- Holds a soft seal between a robot arm's round base and the lit disc about it, so that spilt coffee stays on the counter.
- Datum: underside of the disc, on the base's axis; z up.
- Disc: clear-white acrylic, 6 mm thick, with a hole of 196.3. It glows from a ring light below, whose bore is 230.
- Base: a painted tube of 180 mm that passes through. It rocks by up to 0.5 mm at the arm's hardest moves.
- Seal: hollow silicone O-ring, 180 bore, 4 mm cord. It wants about 20 % squeeze.
- Only the seal may touch the base: a force sensor under the arm must feel a 50 N push.
- The turning part of the arm starts at z 30.
- Production: 60 a year.

The seal groove is 5.4 mm wide. Cut straight into the 6 mm disc, it would leave lips of 0.3 mm, so a separate ring carries it. Acrylic matches the disc, takes the same light and can be cemented; it is turned from cast tube.

The bore is 181.6, a gap of 0.8 mm round the base, against 0.5 mm of rocking. The groove's floor is at 186.4, which leaves 3.2 mm for the 4 mm cord: 20 % squeeze. The cord fills π × 2² / (3.2 × 5.4) = 73 % of the space, so it can still give sideways.

The ring runs from z −4 to 9, which puts 4.3 mm of wall below the groove and 3.3 above. Its 196 mm body drops into the disc's hole with 0.15 mm for cement. A 204 mm lip rests on the disc, sets the height and covers the joint.

The model, in CadQuery:

```python
"""Seal collar. Cemented into the lit disc. Only the soft seal in its groove touches the arm's base, so that no load goes round the force sensor."""

import cadquery as cq

LEAD_IN = 0.4  # chamfer at seats, spigots and journals
DISC_T = 6
COLLAR_D, COLLAR_LIP, COLLAR_DROP, SEAL_GAP, SEAL_GROOVE = 196, (204, 3), 4, 0.8, (3.2, 5.4)  # the seal's collar in the disc; the gland's depth and width
BASE_D = 180

SEAL_GLAND = (BASE_D + 2 * SEAL_GROOVE[0], (DISC_T - SEAL_GROOVE[1]) / 2, (DISC_T + SEAL_GROOVE[1]) / 2)  # diameter, from, to

bore, (lip, high) = BASE_D + 2 * SEAL_GAP, COLLAR_LIP

collar = (
    cq.Workplane("XY", origin=(0, 0, -COLLAR_DROP))
    .circle(COLLAR_D / 2)
    .circle(bore / 2)
    .extrude(COLLAR_DROP + DISC_T)
)
flange = (
    cq.Workplane("XY", origin=(0, 0, DISC_T))
    .circle(lip / 2)
    .circle(bore / 2)
    .extrude(high)
)
body = (
    collar.union(flange)
    .faces("<Z").edges().chamfer(LEAD_IN)
    .faces(">Z").edges(cq.selectors.RadiusNthSelector(-1)).chamfer(1.5)
    .faces(">Z").edges(cq.selectors.RadiusNthSelector(0)).chamfer(LEAD_IN)
)

gland_d, gland_from, gland_to = SEAL_GLAND
gland = cq.Workplane("XY", origin=(0, 0, gland_from)).circle(gland_d / 2).extrude(gland_to - gland_from)

result = body.cut(gland)
```
